This cover closes one side of a robot's wrist and carries a keypad that students press. They should see in through it. Depths run outwards from the casting's flat edge.

- The casting's outline is a drum of radius 35.5 with a neck along x, 61 wide, ending at x = 44. At a depth of 38 the drum has narrowed to radius 32.
- A motor and its mount lie along x at depth 0. The mount reaches 27.3 mm from that line; behind it, at x below 14.5, the motor reaches 20.8 mm.
- Casting screws: M2.5 at (0, ±25.5), each in a 5.3 recess 1.5 deep.
- Keypad board, Ø47, its inner face at depth 30.5, with M2 screws at (±9, ±17). It is removed often.
- Keypad cap, Ø63, at depth 38: it snaps into a Ø53 opening behind a 6 mm edge, with a 2.5 mm peg at (29.4, 0).
- Yearly need: 150.

The cover has to be clear, curved and full of small supports, at a number too low for a mould. Tinted clear resin, printed with a 2 mm wall, does all of it in one piece. Round the neck that wall leaves just over 1 mm to the motor mount.

The keypad's push must not bend the skin. Four posts of 6.4 mm stand under the board's screws, and ribs 4 mm wide and 3.5 mm deep tie them to the side wall. Cured resin does not melt, so the posts have 3.06 mm bores for glued brass bushes, which stand repeated use better than threads in resin.

The two fixing screws go down 5.4 mm bores from the keypad's side and clamp 3 mm of resin onto the casting. They disappear behind the cap. Spigots of 5 mm enter the casting's recesses and locate the cover. The end is 6 mm thick for the cap's snaps. Their tips reach in to depth 29.15, and four of the six stand over the ribs. The ribs' outer faces therefore lie at depth 28.5, which leaves 0.65 mm. At 29 they would leave 0.15 mm; two printed parts can stray by more than that, and the cap would then not seat.

CAD program (CadQuery, mm):

```python
"""Wrist cover. The casting's flat edge lies at z = 0, and depths run along -Z."""

import math
import cadquery as cq

J5_OUT, J6_OUT = 41.5, 44.5  # output faces, along each axis from the origin of its link
J6_ASIDE = 75
RING_GAP = 0.5  # the running gap behind the bright ring
COVER_WALL = 2
SEAM_GAP = 0.3
FACE, BACK, END, BLEND = J6_ASIDE - J5_OUT, -38, J6_OUT - RING_GAP, 5
DRUM = [(33.5, 31), (0, 35.5), (-38, 32)]
NECK = [(44, 0, 30.5, 30.5), (25, 0, 30.5, 30.5), (5, 0, 29, 29)]
SEAM_LEVEL = 0
CAP_D = 63
CAP_RIM = 5
CAP_COLLAR = 6
CAP_PEG, CAP_PEG_OUT = (2.5, 2), 2.9  # diameter and length of the peg that clocks a cap, and how far it stands outside the collar
KEYPAD_Z = -30.5
KEYPAD_SCREWS = [(x, y) for x in (-9, 9) for y in (-17, 17)]
LUG_SPIGOT = (5, 1.2)
HUB_LUGS = [(0, 25.5), (0, -25.5)]  # the cover screws
GLUE = 0.06
CLEAR = 2.9


def curve(points, column=1):
    """The smooth curve through a few (x, y, ...) rows."""
    xs = [p[0] for p in points]
    terms = [(p[column] / math.prod(p[0] - x for x in xs if x != p[0]), [x for x in xs if x != p[0]]) for p in points]
    return lambda at: sum(weight * math.prod(at - x for x in others) for weight, others in terms)


def drum(profile, x0, dome):
    """Distance from a barrel about Z at x0, closed by a dome below its profile."""
    radius, low = curve(profile), min(z for z, _ in profile)

    def distance(x, y, z):
        r = radius(max(z, low - dome))
        return (((math.hypot(x - x0, y) / r) ** 4 + (max(low - z, 0) / dome) ** 4) ** 0.25 - 1) * r
    return distance


def neck(rows):
    """Distance from an oval tube along X, closed by a dome inside the drum."""
    centre, wide, deep = (curve(rows, k) for k in (1, 2, 3))
    root = rows[-1][0]

    def distance(x, y, z):
        at = max(x, root - 40)
        return (math.hypot((y - centre(at)) / wide(at), z / deep(at), (max(root - x, 0) / 30) ** 2) - 1) * deep(at)
    return distance


def blended(radius, *bodies):
    """The bodies run into each other with a fillet."""
    def distance(*p):
        d = bodies[0](*p)
        for other in bodies[1:]:
            e = other(*p)
            d = min(d, e) - max(1 - abs(d - e) / (1.5 * radius), 0) ** 3 * radius / 4
        return d
    return distance


def lofted(rings, within=0.15):
    """A smooth solid through closed sections, each a list of as many points."""
    points = [[cq.Vector(*p) for p in ring + ring[:1]] for ring in rings]
    side = cq.Face.makeSplineApprox(points, tol=within, minDeg=3)
    ends = [cq.Face.makeFromWires(cq.Wire.assembleEdges([e])) for e in side.Edges() if e.IsClosed()]
    return cq.Solid.makeSolid(cq.Shell.makeShell([side, *ends]))


def moved(p, way, by):
    return p[0] + way[0] * by, p[1] + way[1] * by, p[2] + way[2] * by


def landed(distance, p):
    """The point of a body's skin that is nearest to p, and the way that the skin faces there."""
    d = distance(*p)
    rise = [(distance(*moved(p, axis, 0.05)) - d) / 0.05 for axis in ((1, 0, 0), (0, 1, 0), (0, 0, 1))]
    steep = math.hypot(*rise)
    return moved(p, rise, -d / steep ** 2), [r / steep for r in rise]


def evenly(line, count):
    """So many points at even steps along a line of points."""
    run = [0]
    for a, b in zip(line, line[1:]):
        run.append(run[-1] + math.dist(a, b))
    spots = []
    for k in range(count):
        s = run[-1] * k / (count - 1)
        i = min(sum(r <= s for r in run), len(line) - 1)
        spots.append(moved(line[i - 1], moved(line[i], line[i - 1], -1), (s - run[i - 1]) / (run[i] - run[i - 1])))
    return spots


def sections(distance, hinge, stations, count, points=64):
    """Evenly spaced sections of a body, from planes that fan about a line along Y. stations: (angle, reach, y) of a point inside each."""
    def edge(start, way):
        while (d := distance(*start)) < -0.01:
            start = moved(start, way, min(-d, 4))
        return start

    rings, turns = [], [2 * math.pi * k / points for k in range(points)]
    for angle, reach, y in stations:
        c, s = math.cos(math.radians(angle)), math.sin(math.radians(angle))
        middle = (hinge[0] - reach * c, y, hinge[1] - reach * s)
        rings.append([edge(middle, (c * math.cos(t), math.sin(t), s * math.cos(t))) for t in turns])
    for _ in range(5):
        rings = list(zip(*(evenly(line, count) for line in zip(*rings))))
        rings[1:-1] = [[landed(distance, [sum(v) / 4 for v in zip(a[k], c[k], b[k - 1], b[(k + 1) % points])])[0] for k in range(points)]
                       for a, b, c in zip(rings, rings[1:], rings[2:])]
    return [[(p, landed(distance, p)[1]) for p in ring] for ring in rings]


def walled(rings, wall, ends):
    """The loft through these sections, less a wall. ends: the axes (0 to 2) that its two flat ends face along."""
    kept = [ends[0], *[None] * (len(rings) - 2), ends[1]]
    return lofted([[moved(p, [0 if i == axis else v for i, v in enumerate(way)], -wall) for p, way in ring] for ring, axis in zip(rings, kept)])


def hub_sections():
    hinge = (END + 4, FACE + 4)
    reach = lambda a: 1 / math.hypot(math.cos(math.radians(a)) / hinge[0], math.sin(math.radians(a)) / hinge[1])
    stations = [(a, reach(a), 0) for a in range(0, 91, 3)]
    return sections(blended(BLEND, drum(DRUM, 0, 18), neck(NECK)), hinge, stations, 56)


def rods(points, d, z0, z1):
    """Upright cylinders at these points."""
    return cq.Workplane("XY", origin=(0, 0, z0)).pushPoints(points).circle(d / 2).extrude(z1 - z0)


# The hub's whole skin, and the room inside its wall; both run a little past the hub's face and neck
rings = hub_sections()
skin = cq.Workplane(obj=walled(rings, 0, (2, 0)))
room = cq.Workplane(obj=walled(rings, COVER_WALL, (2, 0)))

# The room stops at the thick end and leaves the screw bosses standing
thick_end = cq.Workplane("XY", origin=(0, 0, BACK + CAP_COLLAR)).rect(200, 200).extrude(-60)
room = room.cut(thick_end).cut(rods(HUB_LUGS, 7.6, BACK, 2))

# The part of the skin that lies beyond the seam
beyond = (
    cq.Workplane()
    .box(END + 100, 200, SEAM_LEVEL - SEAM_GAP - BACK, centered=False)
    .translate((-100, -100, BACK))
)
cover = skin.cut(room).intersect(beyond)

# Each boss ends in a face that lands on the casting, and a spigot that enters it
spigots = rods(HUB_LUGS, LUG_SPIGOT[0], SEAM_LEVEL - 1, SEAM_LEVEL + LUG_SPIGOT[1]).faces(">Z").edges().chamfer(0.3)
cover = cover.union(rods(HUB_LUGS, 7.2, SEAM_LEVEL - 1, SEAM_LEVEL)).union(spigots)

# Keypad bosses, each on a rib from the wall
cover = cover.union(rods(KEYPAD_SCREWS, 6.4, KEYPAD_Z, KEYPAD_Z + 5.5))
for x, y in KEYPAD_SCREWS:
    rib = (
        cq.Workplane()
        .box(32.4 - math.hypot(x, y), 4, 3.5, centered=(False, True, False))  # 0.65 clear of the cap's snaps
        .rotate((0, 0, 0), (0, 0, 1), math.degrees(math.atan2(y, x)))
        .translate((x, y, KEYPAD_Z + 2))
    )
    cover = cover.union(rib)

# Opening for the cap's collar
cover = cover.cut(rods([(0, 0)], CAP_D - 2 * CAP_RIM, BACK - 1, KEYPAD_Z))

# Cover screws, keypad screws, and the hole for the cap's peg
cover = (
    cover
    .cut(rods(HUB_LUGS, 5.4, BACK - 1, SEAM_LEVEL - 3))
    .cut(rods(HUB_LUGS, CLEAR, SEAM_LEVEL - 3.01, SEAM_LEVEL + 1.5))
    .cut(rods(KEYPAD_SCREWS, 3 + GLUE, KEYPAD_Z - 0.01, KEYPAD_Z + 6))
    .cut(rods([(CAP_D / 2 - CAP_RIM + CAP_PEG_OUT, 0)], CAP_PEG[0] + 0.3, BACK - 0.01, BACK + CAP_PEG[1] + 0.5))
)

result = cover
```
